The hatch of a robotic mower swings up through 100 degrees, and this bracket carries its right-hand hinge from the inside of the outer shell; 4,000 are needed a year, for wet surroundings. It hangs under two screw bosses for 2.9 mm screws, one 12 mm ahead of the other; from the rear boss's lower face the hinge axis runs crosswise 34 mm ahead and 9 mm up, and a stop for the open hatch sits 24 mm behind that axis at the same height. Both are M3 shoulder screws that seat on a face 25.5 mm toward the machine's middle, and a hand that pushes the open hatch with 20 N, 216 mm from the axis, loads each of them with about 100 N, as two brackets share it.

The screws sit on a level face and the hinge on an upright one, so a single bend joins them. I laser cut it from 2 mm stainless 304, which needs no coating in the wet, and at 4,000 a year it doesn't need a die.

The foot lies flat under the bosses, with two 3.2 mm holes. The upright plate holds pivot and stop in the same piece, so the 24 mm between their holes comes from the laser. Assembly can shift the hatch's open angle only by the screws' play, 0.1 mm each way in 3.2 mm holes, which makes about half a degree either way.

From the upright plate an arm 8.8 mm high reaches forward to the pivot. At its root, 16 mm behind the pivot, 100 N gives 1.6 N m on a section of 2 × 8.8 mm, or about 62 MPa, far below yield. The arm's end is rounded round the pivot hole. The bend has an inner radius of 2 mm, equal to the thickness, which this steel takes without cracking.

The model, in CadQuery:

```python
"""Right hinge bracket, in the mower's coordinates: x to the right, y forward, z up. The rear boss's lower face is centred on (103, 256, 228)."""

import cadquery as cq

CLEAR_S = 3.2
HINGE_Y = 290
HINGE_Z = 237
HINGE_X = 77.5
LUG_TAIL = 24
HINGE_HOLES = (HINGE_Y, HINGE_Y - LUG_TAIL)  # the pivot, and the stop for the open hatch
BRACKET_T, BRACKET_Z, BRACKET_Y, BRACKET_REACH, BRACKET_SCREWS = 2, 228, (250, 274), 110, [(103, 256), (103, 268)]


def bent():
    """The bent sheet: upright plate and foot, with an inner bend radius of one thickness."""
    x0, x1 = HINGE_X, HINGE_X + BRACKET_T
    z0, z1 = BRACKET_Z - BRACKET_T, HINGE_Z + 6
    return (
        cq.Workplane("XZ")
        .polyline([(x0, z1), (x0, z0), (BRACKET_REACH, z0), (BRACKET_REACH, BRACKET_Z), (x1, BRACKET_Z), (x1, z1)])
        .close()
        .extrude(-320)
        .edges("|Y and <X and <Z")
        .fillet(2 * BRACKET_T)
        .edges(cq.selectors.NearestToPointSelector((x1, 160, BRACKET_Z)))
        .fillet(BRACKET_T)
    )


def bracket_side():
    """The whole bracket's outline, seen from the side: foot, upright plate and arm."""
    y0, y1 = BRACKET_Y
    y2 = HINGE_Y + 4.4
    z0, z1, z2 = BRACKET_Z - 3, HINGE_Z - 4.4, HINGE_Z + 4.4
    return (
        cq.Workplane("YZ")
        .polyline([(y0, z0), (y1, z0), (y1, z1), (y2, z1), (y2, z2), (y0, z2)])
        .close()
        .extrude(120)
        .edges("|X and >Y")
        .fillet(4.3)
        .edges("|X and <Y and >Z")
        .fillet(3)
        .edges(cq.selectors.NearestToPointSelector((60, y1, z1)))
        .fillet(1)
    )


screw_holes = (
    cq.Workplane("XY", origin=(0, 0, BRACKET_Z - 3))
    .pushPoints(BRACKET_SCREWS)
    .circle(CLEAR_S / 2)
    .extrude(4)
)
hinge_holes = (
    cq.Workplane("YZ")
    .pushPoints([(y, HINGE_Z) for y in HINGE_HOLES])
    .circle(CLEAR_S / 2)
    .extrude(HINGE_X + 3)
)

bracket = bent().intersect(bracket_side()).cut(screw_holes).cut(hinge_holes)

result = bracket
```
